Behind this side panel are the main fuse and the right side of the battery of a driverless vehicle. Fitters take it off with a hex key, then put it back alone.

Coordinates: x forward from the wheel axis, z from the floor.
- Neighbouring panels end at x -300.5 and begin at x 30.5.
- Skirt below: top edge at z 120. Roof plate above: underside at z 540, overhanging the panel's full thickness of 1.5.
- M4 threads in the frame: x -292 and x 22 at z 525, and x 22 at z 192. They can be out by 1 after welding.
- No thread is available at the lower rear corner. A steel tab, 30 wide, will be spot-welded behind the foot at x -260 and tucks in behind the skirt.

Indoor use, IP20, with knocks from trolleys. It should weigh less than 2.5 kg. 100 a year.

Three edges have a neighbour in the same plane and the roof covers the fourth, so folded rims would only get in the way of the frame. I leave it a flat sheet of 1.5 mm DC01, 329 x 418.5 mm. That weighs 0.329 x 0.4185 x 1.5 x 7.85 = 1.6 kg, light enough to hold in place with one hand.

Seams are 1 mm to the panels beside it. The top stops 1 mm under the roof, which covers the edge and sheds water outside it.

Three screws hold it: two along the top and one low at the front. The tab does the work of the fourth, and it also keeps the panel's foot in place while the fitter starts the screws. The holes are 6 mm for M4 collar screws, which gives 1 mm of play each way for the frame's spread.

The sheet is laser-cut, gets its tab by spot welding, and is then powder-coated. A large flat area will drum and can dent; I accept that for a cheap spare.

The part in OpenSCAD (millimetres):

```openscad
// Right panel.

$fn = 96;

FRAME_Y = 318;
FRAME_TOP = 540;
TUBE = 30;
TOP_Z = FRAME_TOP - TUBE / 2;
POST_X = 300;
MIDDLE_POST_X = 30;
SKIN = 1.5;
SKIN_HOLE = 6;  // under collar heads, where bolted pieces take up the spread of welding and bending
BODY_Y = FRAME_Y + SKIN;
SEAM = 1;
SKIRT_TOP = 120;
SHELL_FOOT = SKIRT_TOP + SEAM / 2;
SHELL_TOP = FRAME_TOP - SEAM;
SEAM_SCREW = 8;  // from a seam to the screws beside it
LOW_SCREW_Z = 192;
eps = 0.01;

// seams at both ends
start = -POST_X;
end = MIDDLE_POST_X;

panel_points = [
    [start + SEAM_SCREW, TOP_Z],
    [end - SEAM_SCREW, TOP_Z],
    [end - SEAM_SCREW, LOW_SCREW_Z],
];

// A box between two x, two y and two z.
module block(xs, ys, zs) {
    translate([xs[0], ys[0], zs[0]])
        cube([xs[1] - xs[0], ys[1] - ys[0], zs[1] - zs[0]]);
}

module side_panel() {
    difference() {
        block([start + SEAM / 2, end - SEAM / 2], [-BODY_Y, -FRAME_Y], [SHELL_FOOT, SHELL_TOP]);
        for (p = panel_points)
            translate([p[0], -FRAME_Y + eps, p[1]])
                rotate([90, 0, 0])
                    cylinder(d = SKIN_HOLE, h = SKIN + 2 * eps);
    }
}

side_panel();
```
